Background: a motor's rotor core is a 100 mm stack of sheets on a shaft, with magnets bonded round it.

- Shaft seat 22.04 mm, with a keyseat 4 mm wide whose floor is 9.2 mm from the axis.
- Eight magnets in each of two rows, front and rear. Each has an inner radius of 17.3 mm, spans 41 degrees and is 1 mm thick at its edges.
- The rear row must stand 7.5 degrees round from the front row, to cancel cogging.
- The magnets must be held at even spacing while their adhesive sets.
- Torque up to 5.3 N m, either way, at up to 2,000 rpm.
- The core carries the flux from pole to pole.
- One sheet shape for both rows, 200,000 a year.

One die has to make both rows. I put the poles 3.75 degrees off the sheet's tongue. Half the sheets go on one way up and half turned over, and the two rows then stand 7.5 degrees apart on a single keyseat.

The sheet is 0.5 mm M400-50A, blanked in a compound die, so that bore, tongue and ribs are cut in one stroke and stay true to each other.

The outside is 34.6 mm, to match the magnets' inner radius, which leaves 6.3 mm of steel to the bore for the flux. Between neighbouring magnets there are 4 degrees, or 1.2 mm. A rib 1 mm wide fills most of it and spaces them. It is 0.7 mm high, below the magnets' 1 mm edges.

The 22 mm bore presses on by 0.04 mm. The tongue is 3.9 mm wide in the 4 mm keyseat and stops 0.3 mm above its floor, so it sets the angle without disturbing the fit.

CAD program (CadQuery, mm):

```python
"""Rotor lamination. The poles stand half the skew off the tongue, so that the half stack that is turned over makes the whole skew"""

import cadquery as cq

SHEET_T = 0.5
POLES, SKEW = 8, 7.5
CORE_D, CORE_BORE_D, RIB_W, RIB_H = 34.6, 22, 1, 0.7
TONGUE_W = 3.9
TONGUE_R = 9.5
FROM_AXIS = (False, True)

tongue = (
    cq.Workplane("XY")
    .moveTo(TONGUE_R, 0)
    .rect(TONGUE_W, TONGUE_W, centered=FROM_AXIS)
    .extrude(SHEET_T)
)

sheet = (
    cq.Workplane("XY")
    .circle(CORE_D / 2)
    .circle(CORE_BORE_D / 2)
    .extrude(SHEET_T)
    .polarArray(CORE_D / 2, (SKEW + 360 / POLES) / 2, 360, POLES)
    .rect(2 * RIB_H, RIB_W)
    .extrude(SHEET_T)
    .union(tongue)
)

result = sheet
```
